Under each of the two trays in a dresser, a part must keep the tray straight along a fixed wooden guide, so 800 are needed a year. Taking the sides' lower edge as zero height and the front's inner face as zero length, the tray's bottom has its underside at 21 mm, the guide's head is 25 mm wide between heights of 6 and 14 mm, the frame beneath lies at -2 mm, and a clip that carries the tray's rear begins at 370 mm. A stop block starts 20 mm to one side of the middle; a push at the corner of the fully open tray can press sideways with about 130 N, and the part slides dry in a bedroom for years.

The part only steers, while the clip carries weight, so it must touch the guide at its flanks and nowhere else. Beech wears well and takes wax, and one section throughout lets it be moulded in long lengths and cut off.

It is 40 mm wide, which just reaches the stop block, and 16 mm high. The groove is 26 mm wide, giving 0.5 mm of play on each side of the guide. Its roof is 2.5 mm above the guide, so the tray never rides on it, and 4.5 mm of wood remains above to glue to the bottom.

The two legs are 7 mm thick and reach down past the guide's head, 7 mm clear of the frame. If 130 N spreads over 50 mm of a leg, it bends the root at about 3 N/mm².

At 369.5 mm long, it guides almost the whole tray and stops 0.5 mm before the clip.

CAD program (CadQuery, mm):

```python
"""Tray channel."""

import cadquery as cq

DEPTH = 508
GAP = 2  # round fronts and doors
FACE_Y, FACE_T = -202, 32  # front of posts, rails and stiles
FRONT_Y = FACE_Y + FACE_T  # back of shut fronts and doors
BACK_T = 4
BACK_Y = DEPTH / 2 - BACK_T
FRAME_D = BACK_Y - FRONT_Y
SETBACK = 24  # the trays shut this much further in, behind the doors
GUIDE_W = 25
PLAY = 0.5  # on each flank of the guide, and before the clip
CHANNEL_W, CHANNEL_H, CHANNEL_WEB = 40, 16, 4.5
CLIP_FORE = 14
SIDE_TAIL = 10
BOX_L = FRAME_D - SIDE_TAIL - GAP  # to the outside of the drawer's back
BOTTOM_Z = 21

length = BOX_L - SETBACK - CLIP_FORE - PLAY

groove = cq.Workplane("XY").box(
    GUIDE_W + 2 * PLAY, length, BOTTOM_Z - CHANNEL_WEB, centered=(True, False, False)
)

result = (
    cq.Workplane("XY", origin=(0, 0, BOTTOM_Z - CHANNEL_H))
    .box(CHANNEL_W, length, CHANNEL_H, centered=(True, False, False))
    .cut(groove)
)
```
